Cargo on a small field vehicle rests on four parallel rails. Design one of them; 80 are needed a year.

- It lies across two 40 mm square tubes, whose centres are 381 to each side of the rail's middle.
- At each tube a clamp closes right round it. The clamp fits a member 38.1 square, slides on from the end and covers 57 to each side of the tube's centre.
- Racks and brackets must bolt on anywhere between the clamps with M8 nuts that slide in. The nut's neck is 7.8 wide, its wings are 18 wide and start 2.6 below the face, and it reaches 10 deep.
- Worst load: 390 kg resting on only two of the rails, so 1,913 N at mid-span.
- Push-in caps, each with a 6.9 mm pin in its middle, close the ends.
- Rain, dust and fertiliser.

Fixings anywhere along the length mean a continuous slot, so this is sawn from extruded 6063-T6 profile, 38.1 square, and anodised. All four faces have a slot 8.2 wide behind lips 2.6 thick. Inside, it opens to 22 and goes 12.3 deep, which clears the nut's wings and its 10 mm reach. A 6.8 core hole takes the end caps' pins.

At mid-span the load bends the rail by 1,913 x 762 / 4 = 364 N m. The section has about 4,200 mm³, so the stress is 87 MPa, roughly half of what the alloy yields at. It sags about 3 mm.

The clamps end 438 from the middle. A length of 914 leaves 19 beyond each, so they grip over their full length. No holes are drilled, so the rail can shift along its clamps.

The part in build123d (millimetres):

```python
"""Base rail."""

from functools import cache
from build123d import *

INCH = 25.4
SIDES = (-1, 1)
CORNERS = [(sx, sy) for sy in SIDES for sx in SIDES]
PROFILE = 1.5 * INCH  # the rail's width and height
BASE_RAIL = 914
SLOT, SLOT_LIP, SLOT_ROOM, SLOT_DEPTH, CORE_HOLE = 8.2, 2.6, 22, 12.3, 6.8
FACE_GROOVE, FACE_GROOVE_AT = 0.5, (8, 12.5)  # depth; from the middle of a face


def four(x, y, z=0):
    return [Pos(sx * x, sy * y, z) for sx, sy in CORNERS]


@cache
def rail_section():
    """1.5 inch profile with four 8 slots, and two fine grooves on each side of each."""
    face = PROFILE / 2
    floor, shoulder = face - SLOT_DEPTH, SLOT_ROOM / 2 + 2
    half = [(face + 1, SLOT / 2), (face - SLOT_LIP, SLOT / 2), (face - SLOT_LIP, SLOT_ROOM / 2), (shoulder, SLOT_ROOM / 2), (floor, floor - 2)]
    with BuildSketch() as sketch:
        RectangleRounded(PROFILE, PROFILE, 3)
        with PolarLocations(0, 4):
            Polygon(*half, *[(x, -y) for x, y in half[::-1]], align=None, mode=Mode.SUBTRACT)
            with Locations(*[(face, side * y) for y in FACE_GROOVE_AT for side in SIDES]):
                RegularPolygon(FACE_GROOVE, 4, mode=Mode.SUBTRACT)
        Circle(CORE_HOLE / 2, mode=Mode.SUBTRACT)
        with Locations(*four(face - 4, face - 4)):
            Circle(2.2, mode=Mode.SUBTRACT)
    return sketch.sketch


length = BASE_RAIL

with BuildPart() as profile:
    extrude(rail_section(), length / 2, both=True)

result = profile.part
```
